A chiller's tank has two of these fittings in its floor: one receives the plug-in outlet of a pump that is lowered from above, the other lets returning fluid rise into the tank. From the axis of the level pipe that each joins (22 mm outside, 19 mm bore, ending 15 mm from the fitting's upright axis), the 1.52 mm floor's underside lies at +28 mm, with a 36.1 mm hole, and a 40 mm wide beam under the first fitting at −17 mm. The pump's nose is 27.9 mm across, tapers to 24.9 mm at its tip at +15 mm, and has an O-ring of 3 mm cord at +23 mm in a 23.2 mm groove; it may hang 2.5 mm high or low, and its ring wants a squeeze of a fifth. Pressure is 0.95 MPa, the fluorinated fluid is at −20 to 40 °C, nothing may rust, and 800 are needed a year.

The pump has to seal by being lowered, without anyone reaching into the tank. That calls for a smooth, round bore, so the socket is turned from bar. Stainless steel 304 resists rust and can be welded to floor and pipe.

- **Bore:** 28 across, which leaves the cord 2.4 of its 3, a squeeze of a fifth. It is straight up to 32, while the ring sits between 19 and 27 at the extremes of height, clear of the pipe's opening.
- **Mouth:** it widens to 30, so it catches the 24.9 tip up to 2.5 off centre.
- **Neck:** 36 across, through the floor. The 42 body below forms a shoulder that sets the height.
- **Foot:** a closed bottom 5 thick stands on the beam. The fluid presses it down with 616 x 0.95 = 585 N, which the thin floor then need not carry.
- **Pipe seat:** milled into the 7 wall, with a 1 step that stops the pipe short of the bore.

CAD program (build123d, mm):

```python
"""Pump socket."""

from functools import cache
from build123d import *

X, Y, Z = Vector(1, 0, 0), Vector(0, 1, 0), Vector(0, 0, 1)
CUT, UPRIGHT = Mode.SUBTRACT, (Align.CENTER, Align.CENTER, Align.MIN)
SLIP = 0.1  # a tube's play in a socket that is brazed or welded
EDGE = 0.5
MAIN_Z = (290, 562)
PUMP_SEAT = 15
PUMP_SOCKET_D = 42
PUMP_SOCKET_NECK = 36
SUMP_Z = -12
PUMP_SOCKET_FOOT = SUMP_Z - 5
NOSE_D = 28
PORT_Y = 160
SOCKET = 12
EVAPORATOR_AT = (-55, -103, 422)
FLUID = (22, 1.5)
LOW_PORT = EVAPORATOR_AT[2] - PORT_Y


def at(point, way=Z, across=None):
    """A place whose z runs along way and whose x runs along across."""
    way = Vector(way)
    return Plane(Vector(point), across or (Y if abs(way.X) > 0.5 and not way.Y else X if not way.X else Z), way).location


def rods(d, starts, way, length, mode=Mode.ADD):
    """Cylinders that run from each start along way."""
    with Locations(*(at(start, way) for start in starts)):
        Cylinder(d / 2, length, align=UPRIGHT, mode=mode)


def holes(d, starts, way, depth):
    rods(d, starts, way, depth, CUT)


def turned(*profile, rounds=(), mode=Mode.ADD):
    """Revolves (diameter, z) corners about z; a third number chamfers its corner; rounds: (corner's index, radius)."""
    corners = [(d / 2, z) for d, z, *_ in profile]
    with BuildSketch(Plane.XZ) as section:
        Polygon(*corners, align=None)
        for corner, (_, _, *size) in zip(corners, profile):
            if size:
                chamfer(section.vertices().sort_by_distance(corner)[0], *size)
        for index, radius in rounds:
            fillet(section.vertices().sort_by_distance(corners[index])[0], radius)
    revolve(section.sketch, Axis.Z, mode=mode)


def bore_of(tube):
    return tube[0] - 2 * tube[1]


@cache
def make_pump_socket():
    """z = 0 is the axis of its pipe, which leaves toward -x. The pump may hang 2.5 high or low in it; a second one lets the cooled fluid into the tank."""
    floor = MAIN_Z[0] - LOW_PORT
    with BuildPart() as socket:
        turned((0, PUMP_SOCKET_FOOT), (PUMP_SOCKET_D, PUMP_SOCKET_FOOT, 1), (PUMP_SOCKET_D, floor), (PUMP_SOCKET_NECK, floor), (PUMP_SOCKET_NECK, floor + 7, EDGE),
               (NOSE_D + 2, floor + 7), (NOSE_D, floor + 4), (NOSE_D, SUMP_Z), (0, SUMP_Z))
        holes(bore_of(FLUID), [(0, 0, 0)], -X, PUMP_SOCKET_D)
        holes(FLUID[0] + SLIP, [(-PUMP_SEAT, 0, 0)], -X, SOCKET)
    return socket.part


result = make_pump_socket()
```
